- Lower chord of a welded box beam under the deck of a 20 t indoor cart. Datum: x from the cart's middle, z from the floor.
- Two upright webs, inner faces 256 mm apart, are welded to it along its length. Their lower edges run straight through (x, z) = (-1590, 528), (-980, 528), (-770, 310), (560, 310), (1030, 563), (1590, 563).
- Ribs inside the beam end at z = 550 (x = -1365 and -1035), 332 (x = -600 to 420) and 585 (x = 1110 and 1380). The part closes the beam under them, as the last piece in.
- End walls stand at x = ±1590.
- A boss of 108 mm diameter, centred at x = 950, z = 608, reaches 36 mm into the beam and must stay free.
- Pull along the part: up to 110 kN near x = 0.
- 120 a year.

The part follows a belly, carries tension and has to be welded from outside. I cut one strip of S235, 254 mm wide, and fold it four times, so no butt weld lies across the tension chord. At 12 mm the pull gives 110,000/(254 × 12) = 36 MPa.

At 256 mm the strip would be exactly as wide as the space between the webs, and as the last piece in it would have no room to enter. Its 254 mm leave 1 mm on each side, which the fillet welds bridge.

The inside bend radius is 24 mm, twice the thickness. The upper face meets the ribs on the level runs. The lower face then lies 10 mm above the webs' edges there, and 5 to 8 mm on the slopes, which leaves an inside corner for the fillet weld. On the front slope the strip passes the boss with about 3 mm to spare.

It is 3,160 mm long and stops 10 mm short of each end wall.

CAD program (CadQuery, mm):

```python
"""Bottom flange."""

import math

import cadquery as cq

SIDE_L = 3000
CORNER_R = 100
LENGTH = SIDE_L + 2 * CORNER_R
BAND_T = 10
BEAM_W, BEAM_T, BEAM_Z, BELLY_Z, NOSE_Z, BELLY_X, HAUNCH_X, FLANGE_INSET, FLANGE_R = 280, 12, 528, 310, 563, (-770, 560), (-980, 1030), 10, 24
BELLY = [(HAUNCH_X[0], BEAM_Z), (BELLY_X[0], BELLY_Z), (BELLY_X[1], BELLY_Z), (HAUNCH_X[1], NOSE_Z)]
BEAM_CLEAR = BEAM_W - 2 * BEAM_T
FLANGE_PLAY = 1  # on each side, so that the strip goes in between the webs
BEAM_END = LENGTH / 2 - BAND_T
RIB_T = 10
FLANGE_LIFT = FLANGE_INSET + BEAM_T / 2
FLANGE_LINE = [(x, z + FLANGE_LIFT) for x, z in ((-BEAM_END + RIB_T, BEAM_Z), *BELLY, (BEAM_END - RIB_T, NOSE_Z))]


def folded(line, thickness, radius, half_width):
    """A sheet that is bent along a middle line (x, z)."""
    slopes = [math.atan2(z1 - z0, x1 - x0) for (x0, z0), (x1, z1) in zip(line, line[1:])]
    upper, lower, turns = [], [], []
    for (x, z), before, after in zip(line, slopes[:1] + slopes, slopes + slopes[-1:]):
        middle = (before + after) / 2
        reach = thickness / 2 / math.cos((after - before) / 2)
        dx, dz = -reach * math.sin(middle), reach * math.cos(middle)
        upper.append((x + dx, z + dz))
        lower.append((x - dx, z - dz))
        turns.append(after - before)

    sheet = cq.Workplane("XZ").polyline(upper + lower[::-1]).close().extrude(half_width, both=True)

    # the bends, inside and outside
    for top, bottom, turn in list(zip(upper, lower, turns))[1:-1]:
        inner, outer = (top, bottom) if turn > 0 else (bottom, top)
        for (x, z), r in ((inner, radius), (outer, radius + thickness)):
            sheet = sheet.edges("|Y").edges(cq.selectors.NearestToPointSelector((x, 0, z))).fillet(r)
    return sheet


result = folded(FLANGE_LINE, BEAM_T, FLANGE_R, BEAM_CLEAR / 2 - FLANGE_PLAY)
```
